We need something over the magnets of a linear motor track, to give one smooth face that wipes clean and to keep grit out of the gaps. The magnets are 12 mm along the track, 40 across and 4 thick, 34 in a row at 15 pitch, on a steel plate 509.4 long.

Take the magnets' tops as zero. The motor's iron face passes at +0.8, and at least 0.5 must stay clear. Steel ribs between the magnets reach up to -3.6. Screw heads, 7 in diameter, stand 24.5 either side of the centreline with their tops at zero. The part must not draw the field away from the motor. Nothing rubs on it. Two go in each stage: 1,200 a year.

Only 0.3 mm of the gap is mine to use. I take 0.2 mm sheet, which leaves 0.6 clear. It has to be non-magnetic, or it would short the flux from one pole to the next, so it is 304 stainless, passivated.

One piece covers the whole row, 509.4 long like the plate beneath. Both long edges fold down over the magnets' ends. The legs stand 20.2 from the centreline, 0.2 off the magnets, which leaves room for glue. They reach 3.4 down and so stop 0.2 above the ribs; longer legs would hold the sheet off the magnets. Their outer faces are 0.6 from the screw heads.

The blank is laser-cut and bent to an inside radius of one thickness. It has no holes, since glue over the magnets holds it.

The part in OpenSCAD (millimetres):

```openscad
// Track cover.

$fn = 96;

POLE = 15;
POLES = 34;
TRACK_L = POLE * POLES;
TRACK_GAP = 0.6;
FOIL_T = 0.2;  // track cover
FOIL_LEG = 3.4;
STACK = 40;

eps = 0.01;

y = STACK / 2 + FOIL_T;
t = FOIL_T;

// Upright section with rounded top corners; w is half its width
module profile(w, bottom, top, r) {
    hull() {
        for (s = [-1, 1])
            translate([s * (w - r), top - r])
                circle(r);
        translate([-w, bottom])
            square([2 * w, top - r - bottom]);
    }
}

module cover() {
    rotate([90, 0, 90])
        linear_extrude(height = TRACK_L - TRACK_GAP, center = true)
            difference() {
                profile(y + t, -FOIL_LEG, t, 2 * t);
                profile(y, -FOIL_LEG - eps, 0, t);
            }
}

cover();
```
